This pinion sits on the servo motor that turns a welding robot about its base. Please design it to go in and out with the motor.

Measure from the motor's mounting face, along the shaft:

- Shaft: 22 mm, ends at 55. Its 6 × 6 key lies from 19 to 51 and stands 13.5 mm from the axis at its top.
- The motor's centring pilot ends at 6.
- Mating gear: module 2, 79 teeth, 103 mm away, teeth from 43 to 59.
- The motor enters through a 56 mm hole; beyond it lies a pocket 60 mm across with its floor at 63.

The peak torque is 19.2 N m, reversing, at up to 3,830 rpm in grease. The pinion must not creep along the shaft. We need 300 a year.

With 103 mm between centres and 79 teeth opposite, module 2 gives 24 teeth. They are 52 mm over the tips, so the pinion passes the 56 mm hole on its motor. The tooth force is 19.2 / 0.024 = 800 N, about 70 MPa at the root. Reversing contact asks for hard flanks, so I use 16MnCr5, hobbed and case hardened at the teeth only.

The teeth are 18 mm wide, from 42 to 60, and overlap the mating gear by 1 mm at each end. They reach past the shaft's end, so a 40 mm hub runs back toward the motor, for 46 mm in all. That puts 41 mm of bore on the shaft. The hub is smaller than the tooth root, so the hob can run out over it.

A broached keyway takes the torque. An M6 set screw through the soft hub presses on the key and stops creep. The wall there is 6.2 mm, one diameter of thread. The bore is ground.

CAD program (build123d, mm):

```python
"""Pinion of the robot's base axis, J1.

z = 0 is the toothed end, 60 mm from the motor's mounting face; z runs back toward the motor.
"""

import math
from typing import NamedTuple
from build123d import *

COARSE = {3: 0.5, 4: 0.7, 5: 0.8, 6: 1, 8: 1.25, 10: 1.5, 12: 1.75, 16: 2}
DRILL_POINT = 140
CENTRE = (0, 0)


def mouth(face, level, spot):
    """The place on a face such as "+X" that lies at level along that axis; its z looks out of the metal."""
    k = "XYZ".index(face[1])
    point, normal = list(spot), [0, 0, 0]
    point.insert(k, level)
    normal[k] = 1 if face[0] == "+" else -1
    return Plane(point, x_dir=(0, 1, 0) if k == 0 else (1, 0, 0), z_dir=normal).location


def polar(radius, angle, centre=CENTRE):
    return centre[0] + radius * math.cos(math.radians(angle)), centre[1] + radius * math.sin(math.radians(angle))


class Holes(NamedTuple):
    """Like holes in one face. pitch: tapped; head: a counterbore's diameter and depth. A spot may also be a place of its own."""
    face: str
    level: float
    spots: list
    d: float
    depth: float
    pitch: float = 0
    through: bool = False
    head: tuple = ()
    reamed: bool = False
    runout: float = 1  # drilled past the reamer's end
    passage: float = 0  # drilled on past the thread
    point: float = DRILL_POINT

    @property
    def drill(self):
        return round((self.d - self.pitch) * 10 + 0.01) / 10

    @property
    def drilled(self):
        """Depth of the drill's full diameter."""
        return self.depth if self.through else self.depth + 2 * self.pitch + self.runout * self.reamed + self.passage

    def places(self, lift=0):
        return [(s if isinstance(s, Location) else mouth(self.face, self.level, s)) * Pos(0, 0, lift) for s in self.spots]

    def section(self):
        r, core = self.d / 2, self.drill / 2 - 0.1 * self.reamed
        top = [(self.head[0] / 2, 0), (self.head[0] / 2, -self.head[1]), (r, -self.head[1])] if self.head else [(r, 0)]
        if self.through:
            return [(0, 0), *top, (r, -self.depth), (0, -self.depth)]
        pilot = [(core, -self.depth), (core, -self.drilled)] if self.drilled > self.depth else []
        return [(0, 0), *top, (r, -self.depth), *pilot, (0, -self.drilled - core / math.tan(math.radians(self.point / 2)))]


def tapped(face, level, spots, m, depth, **more):
    return Holes(face, level, spots, m, depth, **{"pitch": COARSE.get(m), **more})


class Gear(NamedTuple):
    module: float
    teeth: int
    backlash: float
    shift: float = 0

    @property
    def pitch_r(self):
        return self.module * self.teeth / 2

    @property
    def tip_r(self):
        return self.pitch_r + (1 + self.shift) * self.module


J1_PINION = Gear(2, 24, 0.05)
J1_PINION_W, J1_PINION_L = 18, 46
J1_PINION_BLANK = [(11, 0, 0.5), (J1_PINION.tip_r, 0, 0.5), (J1_PINION.tip_r, J1_PINION_W, 0.5), (20, J1_PINION_W), (20, J1_PINION_L, 1), (11, J1_PINION_L, 0.8)]
J1_PINION_KEYWAY = (6, 13.8)  # DIN 6885 for 22
J1_PINION_TAP = tapped("+X", 20, [(0, 32)], 6, 20 - J1_PINION_KEYWAY[1], through=True)


def across_z(z):
    return Plane.XY.offset(z)


def chamfered(profile):
    """The corners (r, z) of a turned section, of which those given as (r, z, c) are chamfered."""
    corners = []
    for k, (r, z, *size) in enumerate(profile):
        for other in (profile[k - 1], profile[(k + 1) % len(profile)]) if size else ():
            share = size[0] / math.dist((r, z), other[:2])
            corners.append((r + (other[0] - r) * share, z + (other[1] - z) * share))
        if not size:
            corners.append((r, z))
    return corners


def spun(profile):
    """A section (r, z) revolved about z."""
    return Solid.revolve(Face(Wire.make_polygon([(r, 0, z) for r, z in chamfered(profile)])), 360, Axis.Z)


def cut(*features):
    """Takes seats and holes out of the part that is being built."""
    for feature in features:
        tool = spun(feature.section())
        add([place * tool for place in feature.places()], mode=Mode.SUBTRACT)


def flank(gear, radius):
    """Half the angle that a 20 degree involute tooth fills at that radius."""
    base, involute = gear.pitch_r * math.cos(math.radians(20)), lambda a: math.tan(a) - a
    at_pitch = ((math.pi / 2 + 2 * gear.shift * math.tan(math.radians(20))) * gear.module - gear.backlash) / (2 * gear.pitch_r)
    return math.degrees(at_pitch + involute(math.radians(20)) - involute(math.acos(min(1, base / radius))))


def tooth_gap(gear):
    """The gap that follows the tooth on +x."""
    root, top, pitch = gear.pitch_r - (1.25 - gear.shift) * gear.module, gear.tip_r + 0.2 * gear.module, 360 / gear.teeth
    foot = max(root, gear.pitch_r * math.cos(math.radians(20)))
    radii = [foot + (top - foot) * (k / 6) ** 1.6 for k in range(7)]
    sides = [[polar(r, flank(gear, r)) for r in radii], [polar(r, pitch - flank(gear, r)) for r in radii]]
    floor = [sides[0][0], polar(root, flank(gear, foot)), polar(root, pitch - flank(gear, foot)), sides[1][0]] if foot > root else [sides[0][0], sides[1][0]]
    edges = [Edge.make_spline([Vector(p) for p in side]) for side in sides] + [Edge.make_line(sides[0][-1], sides[1][-1])]
    face = Face(Wire(edges + [Edge.make_line(a, b) for a, b in zip(floor, floor[1:])]))
    return face if face.normal_at().Z > 0 else -face


def tooth_gaps(gear, start):
    with BuildSketch(across_z(start)) as gaps:
        with PolarLocations(0, gear.teeth):
            add(tooth_gap(gear))
    return gaps.sketch


def geared(blank, gear, start, end):
    with BuildPart() as wheel:
        add(spun(blank))
        extrude(tooth_gaps(gear, start), amount=end - start, mode=Mode.SUBTRACT)
    return wheel.part


with BuildPart() as pinion:
    add(geared(J1_PINION_BLANK, J1_PINION, 0, J1_PINION_W))
    Box(J1_PINION_KEYWAY[1], J1_PINION_KEYWAY[0], J1_PINION_L, align=(Align.MIN, Align.CENTER, Align.MIN), mode=Mode.SUBTRACT)
    cut(J1_PINION_TAP)

result = pinion.part
```
